The lid closes the top of a 29-litre hydraulic oil tank. Service staff take it off to reach the strainer and return filter, under a deck that leaves about 260 of height. 120 a year.

The tank's rim is flat, 578.6 x 368 outside, with an opening of 522 x 316. It has ten M6 threads. From the rim's middle, eight are at y = ±169, with x = ±91.3 and ±274; two are at x = ±274, y = 0. Between rim and lid lies a sponge gasket 3 thick, which should end up at 2. The screws carry sealing washers 11 in diameter.

A lifting handle will be welded on top. There is no pressure inside; a breather sits elsewhere. Oil splashes from below, and dust and dropped tools come from above.

With no pressure to hold, the lid only has to squeeze a soft gasket evenly and survive a dropped spanner. A flat plate is enough: S235, 2.28 thick, cut by laser. Folded edges would add stiffness but also cost a bending step, and they would catch on the way out.

The outline matches the rim, 578.6 x 368, so no edge overhangs to snag. Corners are rounded to 3.

The ten holes are 6.6, which gives the screws 0.6 of play to find their threads. The 11 washers still cover them. The screws are at most 183 apart. The thin plate will bow a little between them, so a trial with oil must show that the sponge still seals there.

The plate weighs 3.8 kg, so one person can lift and slide it out under the deck. The handle's weld needs no hole, which leaves nothing else to seal.

The part in FreeCAD (millimetres):

```python
"""Tank lid."""

import FreeCAD as App
import Part
from FreeCAD import Vector

GA13 = 2.28
SIDES = (-1, 1)
TANK_L = 574
TANK_W = 368
LID_SCREWS = [(x * (TANK_L / 2 - 13), y * (TANK_W / 2 - 15)) for x, y in
              [(x, y) for x in (-1, -1 / 3, 1 / 3, 1) for y in SIDES] + [(-1, 0), (1, 0)]]

w = TANK_L + 2 * GA13
l = TANK_W
t = GA13
r = 3
holes = [(x, y, 6.6) for x, y in LID_SCREWS]

sheet = Part.makeBox(w, l, t, Vector(-w / 2, -l / 2, 0))
corners = [e for e in sheet.Edges if e.BoundBox.ZLength > t / 2]
sheet = sheet.makeFillet(r, corners)
sheet = sheet.cut([Part.makeCylinder(d / 2, t + 2, Vector(x, y, -1)) for x, y, d in holes])

result = sheet
Part.show(result)
```
